- One half of a tilting camera holder in a mini quadcopter's nose; it also takes the drive.
- Datum (mm): x outward along the tilt axis from the lens's centre line; y to the tail, z up.
- Camera: body 8 × 8 × 2.5, lens Ø6 × 3, lens front at y −7.2; a flat 12-way ribbon leaves behind.
- Other half: meets at x 0, with Ø1.4 pegs 2.5 long at (y 3.7, z 4.7) and (1.5, −5.8).
- Bearing: Ø3.8 in a cheek from x 6.85 to 7.85.
- Crank: Ø3.52 bore with a flat 1.36 from the axis, facing forward and down at 45°; x 8.2 to 10, then a Ø1.6 hole, 1.2 long, for a 1.4 × 4 tapping screw.
- Turns 90°, up to 15 mN m. Nothing turning may pass radius 8.5.
- 100,000 needed yearly.

A barrel keeps the same outline at every angle, so I give the holder an 8 mm radius and split it through the lens. Each half then draws straight along the tilt axis, and the lens opening, camera pocket and ribbon slot lie open at the joint. It is moulded in ABS, which glues well to its partner.

The wall is 1.1 mm. At the pocket's end it grows to 2.4 mm, and the bosses are solid beyond their sockets, so the outside may sink a little there; no fit depends on those faces. The pocket is 0.2 mm larger than the camera body, and a notch in its back lets the ribbon out. The slot in the barrel is 7 mm wide over both halves; a 12-way ribbon at 0.5 mm pitch takes 6.5 mm. Two bosses with 1.6 mm sockets take the other half's pegs.

The pivot is part of the moulding, 3.6 mm across, which leaves 0.2 mm in the bearing. Beyond the cheek it carries a flat 1.4 mm from the axis. The crank's bore is 0.08 mm tighter, so it presses on without play and the flat takes the torque. A 1.1 mm pilot in the end takes a screw that keeps the crank from creeping off.

The part in build123d (millimetres):

```python
"""Cradle left."""

import functools
import math
from build123d import *

WALL = 1.0
DRAFT, LEAST_DRAFT, UNDRAFTED = 1.0, 0.7, 3  # outer walls; ribs and core pins; the height that needs none
FIT = 0.1  # play a side between mouldings
PILOT_D = 1.1
BOSS_D = 3.2
LEAD_IN = 0.2
DECK_EDGE = 0.4
RIBBON_W = 8  # the gap that the ribbon crosses behind the holder; the ribbon itself is narrower
BARREL_R, BARREL_X, BARREL_WALL, PIVOT_D, PIVOT_FLAT = 8, 6.5, 1.1, 3.6, 1.4
CAMERA_W, CAMERA_BASE, LENS_D, LENS_L, LENS_FRONT = 8, 2.5, 6, 3, 7.2
CRADLE_PEGS, PEG_D, RIBBON_ANGLE = [(3.7, 4.7), (1.5, -5.8)], 1.6, -30
CRANK_ANGLE = 45
CRANK_X0 = 8.2
CRANK_X1 = 11.2
CRANK_T = 1.2
SHAFT_END_X = CRANK_X1 - CRANK_T
UP = (Align.CENTER, Align.CENTER, Align.MIN)


def lean(height, angle=DRAFT):
    """How far a drafted wall steps back over its height."""
    return abs(height) * math.tan(math.radians(angle))


def polar(r, angle, centre=(0, 0)):
    return centre[0] + r * math.cos(math.radians(angle)), centre[1] + r * math.sin(math.radians(angle))


def across(y):
    """The upright plane at y, drawn in x and z; it faces the nose."""
    return Plane.XZ.offset(-y)


def posts(points, root_z, tip_z, d):
    """Drafted round posts, d across at their tips."""
    radii = (d / 2 + lean(tip_z - root_z), d / 2)
    with BuildPart() as part:
        with Locations(*[(x, y, min(root_z, tip_z)) for x, y in points]):
            Cone(*(radii if tip_z > root_z else radii[::-1]), abs(tip_z - root_z), align=UP)
    return part.part


def pins(points, mouth_z, end_z, d, lead_in=0.0, draft=0.0):
    """Round pins and plain holes, with a chamfer at the mouth."""
    depth = abs(end_z - mouth_z)
    with BuildPart() as part:
        with Locations(*[Plane((x, y, mouth_z), z_dir=(0, 0, end_z - mouth_z)).location for x, y in points]):
            if draft:
                Cone(d / 2 + lean(depth / 2, draft), d / 2 - lean(depth / 2, draft), depth, align=UP)
            else:
                Cylinder(d / 2, depth, align=UP)
            if lead_in:
                Cone(d / 2 + lead_in, d / 2, lead_in, align=UP)
    return part.part


def pilots(points, mouth_z, end_z, d=PILOT_D):
    """Cored holes for screws and shafts; the deep ones have draft."""
    return pins(points, mouth_z, end_z, d, LEAD_IN, LEAST_DRAFT if abs(end_z - mouth_z) > UNDRAFTED else 0)


def side_plane(x):
    return Plane.YZ.offset(x)


def keyed(play=0.0):
    """A shaft's section, with the flat that faces away from the crank's arm."""
    with BuildSketch() as section:
        Circle(PIVOT_D / 2 + play)
        with Locations(Rotation(0, 0, CRANK_ANGLE)), Locations((-PIVOT_FLAT - play, 0)):
            Rectangle(PIVOT_D, PIVOT_D, align=(Align.MAX, Align.CENTER), mode=Mode.SUBTRACT)
    return section.sketch


def with_crank_seat(shaft):
    """Adds the flatted end and the screw hole to a shaft that ends just short of the crank."""
    with BuildPart() as part:
        add(shaft)
        with BuildSketch(side_plane(SHAFT_END_X)):
            add(keyed())
        extrude(amount=CRANK_X0 - 2 * FIT - SHAFT_END_X)
        chamfer(part.edges().group_by(Axis.X)[-1], LEAD_IN)
        with Locations(Plane.YZ.location):
            add(pilots([(0, 0)], SHAFT_END_X, BARREL_X), mode=Mode.SUBTRACT)
    return part.part


def cradle_room():
    with BuildPart() as room, Locations(Plane.YZ.location):
        add(posts([(0, 0)], 0, BARREL_X - BARREL_WALL, 2 * (BARREL_R - BARREL_WALL - lean(BARREL_X - BARREL_WALL))))
    return room.part


def cradle_openings():
    """The lens opening and the ribbon's slot."""
    with BuildPart() as part:
        with BuildSketch(across(LENS_L + CAMERA_BASE / 2 - LENS_FRONT)):
            Circle(LENS_D / 2 + FIT)
        extrude(amount=BARREL_R - WALL)
        with BuildSketch(Plane.YZ), Locations(Location(polar(BARREL_R, RIBBON_ANGLE), RIBBON_ANGLE)):
            Rectangle(3 * WALL, 1.4 * WALL)
        extrude(amount=(RIBBON_W - WALL) / 2)
    return part.part


@functools.cache
def cradle_shell(pivot_end):
    """A half barrel on the +x side, with its pocket for the camera module."""
    base_y = LENS_L + CAMERA_BASE / 2 - LENS_FRONT
    with BuildPart() as half:
        with Locations(Plane.YZ.location):
            Cone(BARREL_R, BARREL_R - lean(BARREL_X), BARREL_X, align=UP)
        chamfer(half.edges().group_by(Axis.X)[-1], DECK_EDGE)
        add(cradle_room(), mode=Mode.SUBTRACT)
        with BuildSketch(side_plane(BARREL_X - BARREL_WALL)), Locations((base_y, 0)):
            Rectangle(CAMERA_BASE + 2.5 * WALL, CAMERA_W + 2.5 * WALL)
        extrude(amount=-3 * WALL)
        with BuildSketch(Plane.YZ), Locations((base_y, 0)):
            Rectangle(CAMERA_BASE + 2 * FIT, CAMERA_W + 2 * FIT)
        extrude(amount=CAMERA_W / 2 + FIT, mode=Mode.SUBTRACT)
        # the ribbon leaves through a notch in the pocket's back wall
        with BuildSketch(Plane.YZ), Locations((base_y + CAMERA_BASE, 0)):
            Rectangle(CAMERA_BASE + WALL, CAMERA_W - 3 * WALL)
        extrude(amount=RIBBON_W / 2 - 2 * FIT, mode=Mode.SUBTRACT)
        with Locations(Plane.YZ.location):
            add(posts(CRADLE_PEGS, BARREL_X - BARREL_WALL, 0, BOSS_D + 2 * FIT))
        add(cradle_openings(), mode=Mode.SUBTRACT)
        with BuildSketch(side_plane(BARREL_X)):
            Circle(PIVOT_D / 2)
        extrude(amount=pivot_end - BARREL_X)
    return half.part


with BuildPart() as half:
    add(with_crank_seat(cradle_shell(CRANK_X0 - 2 * FIT)))
    with BuildSketch(Plane.YZ), Locations(*CRADLE_PEGS):
        Circle(PEG_D / 2)
    extrude(amount=3 * WALL, mode=Mode.SUBTRACT)

result = half.part
```
